In a fibre splicer, a small block carries the glass and must shift by fractions of a micron without friction, play or tilt. Two of these parts, parallel and 6.35 mm apart, join the block to a fixed foot.
- Block and foot each grip 6.35 mm of the length. From the block's outer edge to the foot's outer edge is 30 mm.
- Each grip has two 2 mm rivets, 6.4 mm apart, on its middle line.
- A 2 mm plunger passes midway between the block's rivets and pushes the block square to these parts.
- Working stroke 0.5 mm; 0.8 mm in a fall, where a stop acts.
- The plunger pushes 20 N at most. The pair must bring the block back as it withdraws.
- Four per tool, 12,000 a year.

Hard stainless strip, type 301, bends without friction and returns. The leaf is a flat blank, 12 x 29.5 mm, cut by laser and tumbled, with no bends to vary from piece to piece.

Thickness is the main choice. With about 17.3 mm free between the grips, two leaves of 0.3 mm have a stiffness of 2 x 12EI/L³, or 24 N/mm. The full stroke then takes 12 N, well within the plunger's 20. At 0.4 mm it would take 29 N and the plunger would stall.

Stress is 3Etδ/L²: about 290 MPa at 0.5 mm and 465 MPa at the stop, low for hard strip.

The rivet holes are 2.1 mm and lie wholly under the grips, away from the bending. A 2.4 mm hole clears the plunger. Only the leaf on the plunger's side needs it, but both have it, so there is one part to stock.

The model, in FreeCAD:

```python
"""Leaf spring."""

import FreeCAD as App
import Part
from FreeCAD import Vector

SIDES = (1, -1)
VEE_IN = 30
GRIP = 6.35
LEAF_T, LEAF_X, LEAF_L = 0.3, (8, 20), 29.5
PUSH_X = 14
RIVET_PITCH = 6.4
RIVET_HOLE = 2.1
RIVETS = [(PUSH_X + s * RIVET_PITCH / 2, y) for y in (GRIP / 2, VEE_IN - GRIP / 2) for s in SIDES]

leaf = Part.makeBox(LEAF_X[1] - LEAF_X[0], LEAF_L, LEAF_T, Vector(LEAF_X[0], 0, 0))
corners = [e for e in leaf.Edges if abs(e.tangentAt(e.FirstParameter).z) > 0.9]
leaf = leaf.makeFillet(1, corners)

holes = [Part.makeCylinder(RIVET_HOLE / 2, LEAF_T + 2, Vector(x, y, -1)) for x, y in RIVETS]
holes.append(Part.makeCylinder(2.4 / 2, LEAF_T + 2, Vector(PUSH_X, GRIP / 2, -1)))
leaf = leaf.cut(holes)

result = leaf
Part.show(result)
```
